We need a fixed hook for the tip of a small teaching crane. Pupils hang loads on it by a loop of thread.

It sits on a cross plate 3 mm thick and 21 mm high. Datum: middle of that plate's top edge. A notch there, 5 mm deep and 2.95 mm wide, takes the hook from above. The thread must hang ahead of the cross plate and below its lower edge, midway between two boom plates whose inner faces are 37 mm apart.

The hook tilts with the boom, from 33° nose down to 31° nose up, and must keep the loop throughout. Normal load is 15 g, but a forced boom can put 3.3 N on it. It is pushed on by hand, with no glue, and children handle it. 10,000 a year.

The loop must stay in while the hook tilts by 64° in all, so the bowl wraps well round the thread. It is 8.4 mm across inside, and its point rises and curls in towards the shank. The mouth faces up and is narrower than the bowl.

The bowl's centre lies 14 mm ahead of the datum, so 12.5 mm ahead of the cross plate's front face, and 27 mm below the datum, clear of that plate's lower edge. The point is rounded to 0.5 mm.

I laser-cut it from 3 mm plywood. The bowl's side is 3.8 mm wide. At 3.3 N it sees 3.3 × 6.1 / 7.2, about 3 MPa in bending.

The head is 29 x 18.5 mm. A notch 9.5 mm deep opens at its lower edge and meets the floor of the cross plate's notch. At 2.95 mm wide it grips lightly, and the load pulls it down into place.

The part in build123d (millimetres):

```python
"""Hook, lying flat: ahead is -X and up is +Y. The datum, the middle of the cross plate's top edge, is at (0, 0, PLY / 2)."""

from build123d import *

PLY = 3  # set to the measured thickness of each batch: the notch follows it
GRIP = 0.05  # a push fit, of the notch
NOTCH = PLY - GRIP
LEAD_IN, LEAD_LENGTH = 0.6, 1.8  # at the mouth of the notch
HEAD_FRONT, HEAD_REAR = -21, 8
HEAD_TOP, HEAD_BOTTOM = 4, -14.5
HEAD_RADIUS = 4.5
CROSS_LAP = 5  # the hook's notch in the cross plate
HOOK_LAP = -HEAD_BOTTOM - CROSS_LAP
HOOK_CENTRE = (-14, -27)
HOOK_OUTER, HOOK_INNER = 8, 4.2
HOOK_OUTER_ARC, HOOK_INNER_ARC = 190, 200  # of the bowl, up to the point
SHANK_FRONT, SHANK_REAR = -17.3, -13.1
SHANK_BOTTOM = -16
THROAT = (-14.4, -20)
THROAT_RADIUS = 6
HOOK_POINT = (-11, -21)
HOOK_POINT_RADIUS = 0.5


def rounded_outline(corners):
    """A polygon whose corners (x, y, radius) are rounded."""
    with BuildSketch() as outline:
        with BuildLine():
            Polyline(*[corner[:2] for corner in corners], close=True)
        make_face()
        for x, y, radius in corners:
            if radius:
                fillet(outline.vertices().sort_by_distance((x, y, 0))[0], radius)
    return outline.sketch


def notch(depth):
    """A tight halving notch that runs down from an edge on the X axis."""
    half = NOTCH / 2
    with BuildSketch() as cut:
        Polygon((-half - LEAD_IN, 0), (-half, -LEAD_LENGTH), (-half, -depth),
                (half, -depth), (half, -LEAD_LENGTH), (half + LEAD_IN, 0), align=None)
    return cut.sketch


lap = notch(HOOK_LAP)
head = rounded_outline([(HEAD_FRONT, HEAD_BOTTOM, HEAD_RADIUS), (HEAD_REAR, HEAD_BOTTOM, HEAD_RADIUS),
                        (HEAD_REAR, HEAD_TOP, HEAD_RADIUS), (HEAD_FRONT, HEAD_TOP, HEAD_RADIUS)])
with BuildPart() as hook:
    with BuildSketch() as side:
        with BuildLine():
            outer = CenterArc(HOOK_CENTRE, HOOK_OUTER, -HOOK_OUTER_ARC, HOOK_OUTER_ARC)
            inner = CenterArc(HOOK_CENTRE, HOOK_INNER, -HOOK_INNER_ARC, HOOK_INNER_ARC)
            TangentArc(outer @ 0, (SHANK_FRONT, SHANK_BOTTOM), tangent=-(outer % 0))
            Polyline((SHANK_FRONT, SHANK_BOTTOM), (SHANK_FRONT, 0), (SHANK_REAR, 0), (SHANK_REAR, SHANK_BOTTOM))
            RadiusArc(THROAT, (SHANK_REAR, SHANK_BOTTOM), -THROAT_RADIUS)
            TangentArc(inner @ 0, THROAT, tangent=-(inner % 0))
            TangentArc(inner @ 1, HOOK_POINT, tangent=inner % 1)
            TangentArc(outer @ 1, HOOK_POINT, tangent=outer % 1)
        make_face()
        fillet(side.vertices().sort_by_distance((*HOOK_POINT, 0))[0], HOOK_POINT_RADIUS)
        add(head)
        with Locations((0, HEAD_BOTTOM)):
            add(lap, rotation=180, mode=Mode.SUBTRACT)
    extrude(amount=PLY)

result = hook.part
```
